- Upright that joins a trailing caster's swivel bearings to the axle of a field robot.
- Datum: the swivel axis, midway between its two bearings; x forward, z up.
- Two bearing blocks, 62 mm square with outer faces at z = ±37, sit inside it and bear on its front. Each is held by two M6 screws from the front, at y = ±24, z = ±24.
- Above, a 70 mm square horizontal tube has its underside at z = 150. Flat plates lie on the front and back of that tube and reach down over this part. Their 6.4 mm rivets sit at y = ±22, z = 71 and 121.
- Below, the turning fork's top is at z = -47, with screw heads 3.3 mm high.
- Load with shock: 1.6 kN upward, 132 mm off the swivel axis.
- Mud and rain. 20 a year.

The plates lie flat on a 70 mm tube above, so this part must also be 70 mm from front to back, and hollow for the blocks. Square tube 70 × 70 × 3 in S235 does both as bought. It needs only two saw cuts, drilling and a coat of paint against mud and rain. Its weld seam must lie at the back, where the blocks leave 2 mm for the bead inside; at the front it would hold them off the wall.

The caster bends it with 1.6 kN × 0.132 m = 211 N m. At a row of rivet holes about 14,000 mm³ of section modulus is left, which gives 15 MPa, far below the steel's 235. The 3 mm wall is there for the rivets and to leave 64 mm inside for the blocks.

It is 190 mm long. The top end meets the horizontal tube, and the lower end at z = -40 covers the lower block and stays 7 mm above the fork, clear of the screw heads. The rivet holes go through front and back in one pass. The four 6.6 mm screw holes go through the front wall only, as does an 11 mm hole between them.

The part in CadQuery (millimetres):

```python
"""Caster post."""

import cadquery as cq

CLEAR = {3: 3.4, 4: 4.5, 5: 5.5, 6: 6.6, 8: 9, 10: 10.5, 12: 13}  # ISO 273 clearance holes
RIVET_HOLE = {4: 4.1, 6.4: 6.5}
TUBE_H = 100
TUBE_WALL = 3
FRAME_Z = 680  # height above ground of the middle of the axle's tube, in which the horizontal tube slides
DECK_Z = FRAME_Z + TUBE_H / 2
STUB = 70
STUB_WALL = 3
STUB_ROW = 22
STUB_Z = DECK_Z - TUBE_WALL - STUB / 2
CASTER_POST_Z = 467
GUSSET_POST_RIVETS = [(y, z) for y in (-STUB_ROW, STUB_ROW) for z in (578, 628)]
SWIVEL_Z, SWIVEL_ROW = 507, 24


def box_tube(w, h, wall, start, end):
    """An EN 10219 hollow section along z."""
    base = cq.Workplane("XY", origin=(0, 0, start))
    outer = base.rect(w, h).extrude(end - start).edges("|Z").fillet(2 * wall)
    inner = base.rect(w - 2 * wall, h - 2 * wall).extrude(end - start).edges("|Z").fillet(wall)
    return outer.cut(inner)


def make_caster_post():
    """Its origin lies midway between the swivel bearings."""
    return (
        box_tube(STUB, STUB, STUB_WALL, CASTER_POST_Z - SWIVEL_Z, STUB_Z - STUB / 2 - SWIVEL_Z)
        .copyWorkplane(cq.Workplane("YZ", origin=(STUB / 2, 0, 0)))
        .pushPoints([(y, z - SWIVEL_Z) for y, z in GUSSET_POST_RIVETS])
        .hole(RIVET_HOLE[6.4], STUB)
        .pushPoints([(a * SWIVEL_ROW, b * SWIVEL_ROW) for a in (-1, 1) for b in (-1, 1)])
        .hole(CLEAR[6], STUB_WALL)
        .pushPoints([(0, 0)])
        .hole(11, STUB_WALL)
    )


result = make_caster_post()
```
